Fresh zinc castings slide from a catch tray into a bin through an open trough. Two identical pieces, one turned end for end, are joined along the middle of its floor. Design that piece; at 20 cells a year we need 40.

The trough rests on a support whose top leans 25°. From the lower edge of this top, the tray's lower end lies 335 mm up the slope. The tray's floor is 140 mm wide outside. The tray weighs 0.9 kg and is welded to the trough's upper end, which alone carries it. On the other side, the bin's near wall stands 188 mm away horizontally and its far wall 428 mm. The bin's rim is 140 mm below the edge.

A shot is two weights on a runner, about 76 x 55 mm and at most 93 g. It arrives hot, tumbling, every 4.8 s, and must neither jam nor jump out.

Each piece is an L: half the floor, 70 mm wide, and one wall 170 mm high. Bent from a single sheet, a trough deeper than it is wide would foul the press brake at the second bend, as the first wall swings up against the punch. An L needs only one bend. It has no holes and both ends are square, so the same piece serves left and right.

Together they give 136 mm inside. A shot measures 94 mm across its diagonal and can turn without wedging. The walls stand far above a sliding shot and keep in those that bounce.

The piece is 585 mm long: 335 mm up to the tray and 250 mm down to the bin. Its lower end then reaches 39 mm past the bin's near wall and hangs 34 mm over the rim.

Shots this light and a tray of 0.9 kg need no more than 2 mm DC01. It is laser-cut, bent, and painted once the trough is welded to its support.

The model, in CadQuery:

```python
"""One half of the trough.

x runs down the slope from the middle of the piece's length, which lies 42.5 up the slope
from the lower edge of the support's top; CHUTE_ENDS are measured from that edge.
y = 0 is the seam, z = 0 the underside of the floor.
"""

import cadquery as cq

CHUTE_WIDTH = 140
CHUTE_HEIGHT = 170
CHUTE_ENDS = (-335, 250)

t = 2
bend_radius = t
outer_radius = bend_radius + t


def make_chute():
    # the trough is deeper than it is wide, so it is welded from two of these
    side = CHUTE_WIDTH / 2
    return (
        cq.Workplane("YZ")
        .moveTo(0, 0)
        .lineTo(side - outer_radius, 0)
        .tangentArcPoint((outer_radius, outer_radius))
        .lineTo(side, CHUTE_HEIGHT)
        .lineTo(side - t, CHUTE_HEIGHT)
        .lineTo(side - t, outer_radius)
        .tangentArcPoint((-bend_radius, -bend_radius))
        .lineTo(0, t)
        .close()
        .extrude((CHUTE_ENDS[1] - CHUTE_ENDS[0]) / 2, both=True)
    )


result = make_chute()
```
